Two steel tubes telescope round a coil spring in a robot's balancer. Your ring sits on the inner tube's mouth, guides it in the outer tube, and keeps the spring's coils from catching on the edge as they slide past.

Datum: the inner tube's mouth.
- Inner tube: 72 mm outside. Its seat is bored to 67.6 mm H7, 15 mm deep. A groove of 68.8 mm diameter runs from 6 to 10 mm below the mouth.
- Outer tube: 76 mm bore, painted outside only.
- Spring: 63 mm outside, running through the middle.
- Above the mouth, 12 mm is free when the balancer is closed.

The stroke is 190 mm, several times a minute, with light side load. The ring must go on by hand and stay on without screws or glue. We need 300 a year.

Sliding on steel on both faces, and holding by a snap, both point to acetal. At 300 a year the ring is turned from acetal tube, since a mould would not pay.

**Outside.** The head is 75.4 mm across, which leaves 0.3 mm to the outer tube all round. It is 10 mm long, inside the 12 mm that is free.

**Hold.** A spigot of 67.5 mm enters the seat by 14 mm. Its barb stands 0.5 mm proud of the spigot and drops into the groove. On the way in, the barb is squeezed by 0.9 mm on 68.5 mm, or 1.3 %, which acetal takes. A ramp leads it in, and its square back keeps it there.

A closed ring, though, doesn't go on by hand: at 2800 MPa its 1.5 mm wall resists the squeeze with about 4 kN all round. On the ramp's 17 degrees, at a friction of 0.2, that asks a push of about 2 kN, some ten times what a hand gives. So one slit, 4 mm wide, is sawn along the ring's whole length, through head and spigot, and a scraper rounds its edges. The squeeze closes the slit by 2.8 mm, which fingers can do, and the square back still holds.

**Inside.** The bore is 64.5 mm, so the spring has 0.75 mm all round. Over the last 4 mm it opens to 68.5 mm, and this funnel leads each coil in. The spigot's wall is then 1.5 mm.

CAD program (FreeCAD, mm):

```python
"""Guide ring. On the inner tube's mouth it slides in the outer tube, and leads the spring's coils in."""

import FreeCAD as App
import Part
from FreeCAD import Vector

OUTER_D = 82
OUTER_WALL = 3
INNER_D = 72
INNER_WALL = 2.5
RING_L = 10
RING_SPIGOT = 14
RING_SLIT = 4  # the squeeze of the barb closes it by 2.8
SPRING_D = 63

BUSH_BARB, BUSH_GROOVE = 0.5, (6, 10)  # the barb's height over the spigot, and its groove from the tube's mouth
RING_SEAT_D = INNER_D - 2 * INNER_WALL + 0.6  # it is a seat, H7
RING_R, RING_OUT, RING_BORE, RING_BARB = RING_SEAT_D / 2 - 0.05, OUTER_D / 2 - OUTER_WALL - 0.3, SPRING_D / 2 + 0.75, -BUSH_GROOVE[0] - 0.2
GUIDE_RING = [(RING_BORE + 0.5, -RING_SPIGOT), (RING_R - 0.3, -RING_SPIGOT), (RING_R, 0.3 - RING_SPIGOT), (RING_R, RING_BARB - 2.6), (RING_R + BUSH_BARB, RING_BARB - 1),
              (RING_R + BUSH_BARB, RING_BARB), (RING_R, RING_BARB), (RING_R, 0), (RING_OUT, 0), (RING_OUT, RING_L - 1), (RING_OUT - 1, RING_L), (RING_BORE + 2, RING_L),
              (RING_BORE, RING_L - 4), (RING_BORE, 0.5 - RING_SPIGOT)]

profile = [Vector(r, 0, z) for r, z in GUIDE_RING]
solid = Part.Face(Part.makePolygon(profile + profile[:1])).revolve(Vector(0, 0, 0), Vector(0, 0, 1), 360)

# slit through head and spigot, so that the ring goes on by hand; its edges are drawn sharp, and rounded with a scraper
slit = Part.makeBox(2 * RING_OUT, RING_SLIT, 4 * RING_SPIGOT, Vector(0, -RING_SLIT / 2, -2 * RING_SPIGOT))

result = solid.cut(slit).removeSplitter()
Part.show(result)
```
